Behind the rear frame of a marble machine, a hand crank sits on the end of the drive key. A distance piece has to keep the crank off the frame.

- The key is 9 mm wide and 3 ± 0.2 mm thick. It comes out through a 12 mm bearing hole in the frame.
- The piece starts 0.3 mm behind the frame and turns with the key. It must not slip into the hole when someone pushes on the crank.
- The crank behind it is 34 mm long and 12 mm wide, its length along the key's width. The piece should not show beyond it.
- Hand torque is up to 300 N·mm.
- Dry classroom use; 3,000 a year.

A plain disc as wide as the crank, 12 mm, could work its way into the 12 mm hole. A larger disc would show beside the crank. So the piece is a 12 mm disc with two ears, 14 mm over their ends and 5.2 mm wide. They lie along the crank, out of sight, and each overlaps the frame by 1 mm.

The ears also add wood behind the middle of each slot end: 7 − 4.46 = 2.5 mm, against 1.5 mm in the disc alone. The thinnest wood hardly gains: from a corner of the slot to the notch where ear and disc meet it is 1.4 mm, against 1.3 mm in the disc alone. Look there for splits once the piece is pressed on.

It is laser-cut from 3 mm MDF. The slot is 8.92 mm long for a press fit on the 9 mm key, with crush ribs for its varying thickness. Glue on the key and on the crank's face carries the torque.

The part in OpenSCAD (millimetres):

```openscad
// Crank spacer.

$fn = 96;

T = 3;
SCATTER = 0.2;  // every wooden piece; MDF to EN 622-1 is that much thicker or thinner
GRIP = 0.08;  // a slot is this much shorter than the key that is pressed into it
RIB_R = 1.5;  // a slot takes the thickest sheet, and crush ribs on its sides centre the thinnest
RIB_INSET = 1.1;
PINION_KEY_W = 9;
CRANK_SPACER_D = 12;
EAR_SPAN = 14;
EAR_W = 5.2;
eps = 0.01;

// The slot for a flat key or tab of that width: tight at its ends, with crush ribs and room for glue along its sides.
module key_slot(width, grip = GRIP) {
    rib_xs = width > 4 * RIB_INSET ? [RIB_INSET - width / 2, width / 2 - RIB_INSET] : [0];
    difference() {
        square([width - grip, T + SCATTER], center = true);
        for (x = rib_xs, side = [1, -1])
            translate([x, side * ((T - SCATTER) / 2 + RIB_R)])
                circle(RIB_R);
    }
}

module spacer() {
    difference() {
        linear_extrude(T)
            union() {
                circle(d = CRANK_SPACER_D);
                square([EAR_SPAN, EAR_W], center = true);  // the ears keep it out of the frame's hole
            }
        translate([0, 0, -eps])
            linear_extrude(T + 2 * eps)
                key_slot(PINION_KEY_W);
    }
}

spacer();
```
